- Keeps dropped screws and dirt off the rails and belt of a table axis, while the carriage passes along most of its length.
- Datum: the rail seats, z up, x from the axis's middle.
- End plates stand 778 mm apart and are the only support. Each has M3 clearance holes at x ±59.5, z 22.
- The carriage's body fills x ±55 up to z 23.5. Its wings pass below at z 14, from x 55 to 64 on each side, then rise outside x ±64 to carry a table whose underside is at z 33.
- The bed's side walls stand under the cover's edges, x 58.5 to 62.5 on each side, and end at z 5. The wings travel above them.
- Fixed stop blocks reach z 24 at x 16 to 44 on each side, 1 to 19 mm from the front end plate and 163 to 181 mm from the rear one.
- Nothing may touch the moving carriage.
- Load: its own weight, and up to 10 N of loose screws or tools at mid-span.
- Yearly need: 240.

The cover can only be held at its ends, so sag over 778 mm decides the section. A flat 2.5 mm aluminium strip would sag about 3.5 mm under its own weight and rub on the carriage. I turn both edges down into lips 6 mm thick, which reach from z 27 to z 15. They raise the second moment of area to about 4,000 mm⁴. Own weight then gives 0.2 mm of sag and a 10 N load adds 0.35 mm, inside the 1 mm gap over the carriage. The rear stop blocks leave only 0.5 mm, but they stand nearer the end, where the cover sinks less than 0.4 mm.

The lips also hang into the carriage's wings, so at the carriage dirt has to turn two corners to get in. They clear the wings by 1 mm below and 1.5 mm on each side. Their 6 mm thickness takes an M3 thread in each end, with 1.5 mm of wall beside it.

Away from the carriage a slot 10 mm high stays open on each side, from the bed's wall up to the lip, because the wings travel in it. What falls straight down misses the slot, but a screw that bounces, or dirt blown from the side, can still reach the rails and belt. After a spill, press the emergency stop, then look along both slots and clear them before it is released: a wing fills the slot to within 1 mm above and below, and would catch a finger there.

The section is constant, so it is extruded in 6063-T6. After that it is sawn, tapped with two holes at each end and anodised.

The part in build123d (millimetres):

```python
"""Y cover."""

from typing import NamedTuple
from build123d import *

RIGHT = (1, 0, 0)
BACK = (0, 1, 0)
FRONT = (0, -1, 0)
BOTH = (1, -1)
CUT = Mode.SUBTRACT
STANDING = (Align.CENTER, Align.CENTER, Align.MIN)
PITCH = {3: 0.5, 4: 0.7, 5: 0.8, 6: 1.0, 8: 1.25, 12: 1.75}


def aim(point, way):
    """A place at the point with its z axis along the way."""
    return Plane(origin=point, x_dir=BACK if abs(way[0]) == 1 else RIGHT, z_dir=way).location


class Bolts(NamedTuple):
    """A pattern of screws. Each seat lies on the joint face with z toward the head; grip is what the screw clamps."""
    kind: str
    d: int
    length: int
    grip: float
    seats: list

    def at(self, *frames):
        return self._replace(seats=[frame * seat for frame in frames for seat in self.seats])


def bolts(kind, d, length, grip, way, points):
    return Bolts(kind, d, length, grip, [aim(point, way) for point in points])


BASE_FRONT = 52
BASE_BACK = 830
SHEET = 2
MODULE_W = 125
MODULE_TOP = 27
COVER_LIP = 6
COVER_LIP_Z = 15
END_PLATE_PLACES = [Pos(0, BASE_FRONT, 0), Pos(0, BASE_BACK, 0) * Rot(0, 0, 180)]
COVER_END_BOLTS = bolts("Button", 3, 8, SHEET, FRONT, [(s * (MODULE_W - COVER_LIP) / 2, 0, 22) for s in BOTH])


def outline(*points):
    """A closed sketch; a third number rounds that corner."""
    with BuildSketch() as sketch:
        Polygon(*[point[:2] for point in points], align=None)
        for x, y, radius in (point for point in points if len(point) == 3):
            fillet(sketch.vertices().sort_by_distance((x, y, 0))[0], radius)
    return sketch.sketch


def symmetric(*points):
    """An outline from its right half."""
    return outline(*points, *[(-x, *rest) for x, *rest in reversed(points)])


def along_y(sketch, a, b, mode=Mode.ADD):
    extrude(Plane.XZ.offset(-a) * sketch, b - a, dir=BACK, mode=mode)


def boss(d, z0, z1, *places, mode=Mode.ADD):
    with Locations(*[place * Pos(0, 0, z0) for place in places or [Pos()]]):
        Cylinder(d / 2, z1 - z0, align=STANDING, mode=mode)


def bore(d, z0, z1, *places):
    boss(d, z0, z1, *places, mode=CUT)


def tapped_holes(pattern, through=0):
    """Threads through a wall of the given thickness, or blind with the tap drill running on below them."""
    pitch = PITCH[pattern.d]
    depth = through or pattern.length - pattern.grip + 2 * pitch
    bore(pattern.d, -depth, 0, *pattern.seats)
    if not through:
        bore(pattern.d - pitch, -depth - 3 * pitch, 0, *pattern.seats)


half = MODULE_W / 2
with BuildPart() as cover:
    along_y(symmetric((half - COVER_LIP, MODULE_TOP - 2.5, 1), (half - COVER_LIP, COVER_LIP_Z, 1), (half, COVER_LIP_Z, 1), (half, MODULE_TOP, 2)),
            BASE_FRONT, BASE_BACK)
    tapped_holes(COVER_END_BOLTS.at(*END_PLATE_PLACES))

result = cover.part
```
